This part closes a small LED display from behind and hangs it in a brick-built eye. Datum: the display's centre, on the front face of its circuit board; mm.

The case is 32 square outside and 29.2 inside, and ends 11.9 behind the datum. Its side walls have windows 5 high, centred 5 below the middle, from 1.5 to 3.5 behind. The top wall is open for 16.8, the bottom for 8.8. The board is 26 square and 1.6 thick, and must be held forward.

Cross pegs 7.8 long enter 8 behind the datum: two from the top at ±4, one from the bottom at 0. Two cross axles enter from the rear at (±10, +3) and end 4.15 behind the datum. The lead's plug needs a 6 hole; its bush, with a 3.2 neck, must then be held at (0, −2).

The eye weighs 40 g. 100,000 a year.

One moulding does four jobs: lid, board clamp, mounting and strain relief. A 28.9 mm square plate, 1.5 mm thick, fits inside the case.

Two blocks, 7.8 mm deep, fill the gaps in the top and bottom walls and carry the three cross sockets, 7.9 mm deep. The pegs thus load this part and not the thin case. Two 7 mm bosses take the rear axles.

Four 2 mm posts near the board's corners reach its rear face and limit how far it can move back. On each side a tab ends in a barb that stands 0.45 mm beyond the plate's 28.9 mm square and snaps into the case's window, so no screws are needed. The barb bears 3.2 mm behind the datum and the window ends at 3.5, so with the posts alone the lid and the board would slip back 0.3 mm and rattle. The barb must not move back to close this gap: a 1.6 mm board may be 0.16 thicker, and the lid would then not snap in. Instead, a soft foam pad 4 mm thick is stuck on the front of each block, 3 × 5 mm on the upper and 7 × 5 on the lower. The blocks end 4.1 behind the datum and the board 1.6, so with the lid back on its barbs the gap is 2.8 mm; the foam is squeezed by 1.2 and presses the board forward. The lower pad is the larger because the barbs sit 5 mm below the middle: with each pad centred 10 mm from the middle, their push is centred 4 mm below it, within the barbs' length, and doesn't tip the lid. The board's designer is asked to leave its rear bare under both pads.

The lead passes a keyhole: the plug goes through the 6 mm end, then the bush slides down a 2.6 mm slot and clicks into a 3.3 mm seat.

ABS is springy enough for the tabs. It parts at its back; slides draw the peg sockets, and the core rises under the barbs. The plate's edge and the tab's foot are set in 0.2 mm at each tab, so that the tab's outer face leans out by 0.1 mm toward the barb. If neither were set in, this face would lean in by 0.1 mm and catch the core as it draws.

CAD program (CadQuery, mm):

```python
"""Display back."""

import math
import cadquery as cq

U = 8
THICK = 7.8
HALF = THICK / 2
CROSS_D, CROSS_ARM = 4.82, 1.8
DRAFT = 0.6
SLOPE = math.tan(math.radians(DRAFT))
WALL = 1.5
SOCKET = 7.9  # depth of a blind cross socket
SHUT = 3.5  # lean of faces that the mould's halves close on
DISPLAY = 32
DISPLAY_R = 8.5
DISPLAY_BACK = -11.9
BOARD_T = 1.6
EYE_PLUG = (0, -2)
BUSH_NECK = 3.2
BUSH_THROAT = 2.6
KEYHOLE_AT, KEYHOLE_D = (0, 3.6), 6
COVER_MOUNT = (10, 3)
DISPLAY_SOCKETS = [(-U / 2, 1), (U / 2, 1), (0, -1)]  # across, and up or down
CATCH_Y = -5
CATCH_Z = -3.2


def level(z):
    return cq.Workplane("XY", origin=(0, 0, z))


def cross_core(reach=U / 2, arm=CROSS_ARM):
    """A cross hole, tightest at z = 0 and opening upward."""
    foot, mouth = arm / 2, arm / 2 + SLOPE * reach
    profile = [(-foot, 0), (foot, 0), (mouth, reach), (-mouth, reach)]
    cross = (
        cq.Workplane("XZ").polyline(profile).close().extrude(CROSS_D, both=True)
        .union(cq.Workplane("YZ").polyline(profile).close().extrude(CROSS_D, both=True))
    )
    return cross.intersect(cq.Workplane("XY").circle(CROSS_D / 2).extrude(reach, taper=-DRAFT))


def cross_hole(reach=U / 2):
    return cross_core(reach).mirror("XY", union=True)


def catch_blade(s):
    """What a snap tab is cut from; its edges lean, since the mould shuts on them."""
    return level(DISPLAY_BACK).center(s * (DISPLAY / 2 - 1.1), CATCH_Y).rect(4.2, 5.4).extrude(11, taper=SHUT)


def catch_profile(s, points):
    """A profile of (x, z) on side s, as wide as the whole part."""
    return cq.Workplane("XZ").polyline([(s * x, z) for x, z in points]).close().extrude(2 * U, both=True)


floor, edge = DISPLAY_BACK + WALL, DISPLAY / 2 - 1.55
body = level(DISPLAY_BACK).rect(2 * edge, 2 * edge).extrude(WALL).edges("|Z").fillet(DISPLAY_R - 1.55)

for half, s in ((7.9, 1), (3.9, -1)):  # a foam pad on the front of each block presses the board forward
    block = (
        level(DISPLAY_BACK)
        .center(0, s * (7 + DISPLAY / 2) / 2)
        .rect(2 * half, DISPLAY / 2 - 7)
        .extrude(THICK, taper=DRAFT)
    )
    body = body.union(block)

notch = [(edge - 0.22, DISPLAY_BACK), (edge - 0.2, floor), (edge + 1, floor), (edge + 1, DISPLAY_BACK)]
hook = [
    (edge - 2, floor),
    (edge - 0.2, floor),
    (edge - 0.1, CATCH_Z),
    (edge + 0.45, CATCH_Z),
    (edge + 0.45, CATCH_Z + 0.3),
    (edge - 0.3, -1.7),
    (edge - 2, -1.7),
]
for s in (-1, 1):
    x, y = s * COVER_MOUNT[0], COVER_MOUNT[1]
    body = body.union(level(DISPLAY_BACK).center(x, y).circle(3.5).extrude(THICK, taper=DRAFT))
    body = body.cut(cross_hole().translate((x, y, DISPLAY_BACK + HALF)))
    for post_y in (10.4, -10.4):  # posts on the board
        body = body.union(level(floor).center(s * 10.4, post_y).circle(1).extrude(-BOARD_T - floor, taper=DRAFT))
    # sets the plate's edge in, so that the mould's core draws from under the barb
    body = body.cut(catch_blade(s).intersect(catch_profile(s, notch)))
    tab = catch_blade(s).intersect(catch_profile(s, hook))
    body = body.union(tab)

for x, s in DISPLAY_SOCKETS:
    socket = cross_core(U).rotate((0, 0, 0), (1, 0, 0), -90 * s)
    body = body.cut(socket.translate((x, s * (DISPLAY / 2 - SOCKET), -U)))

# the plug passes its wide end, and the lead's bush clicks into the other
span = KEYHOLE_AT[1] - EYE_PLUG[1]
keyhole = (
    cq.Workplane("XY").center(*KEYHOLE_AT).circle(KEYHOLE_D / 2).extrude(-2 * U)
    .union(
        cq.Workplane("XY")
        .center(0, (EYE_PLUG[1] + KEYHOLE_AT[1]) / 2)
        .slot2D(span + BUSH_THROAT, BUSH_THROAT, 90)
        .extrude(-2 * U)
    )
    .union(cq.Workplane("XY").center(*EYE_PLUG).circle((BUSH_NECK + 0.1) / 2).extrude(-2 * U))
)
result = body.cut(keyhole)
```
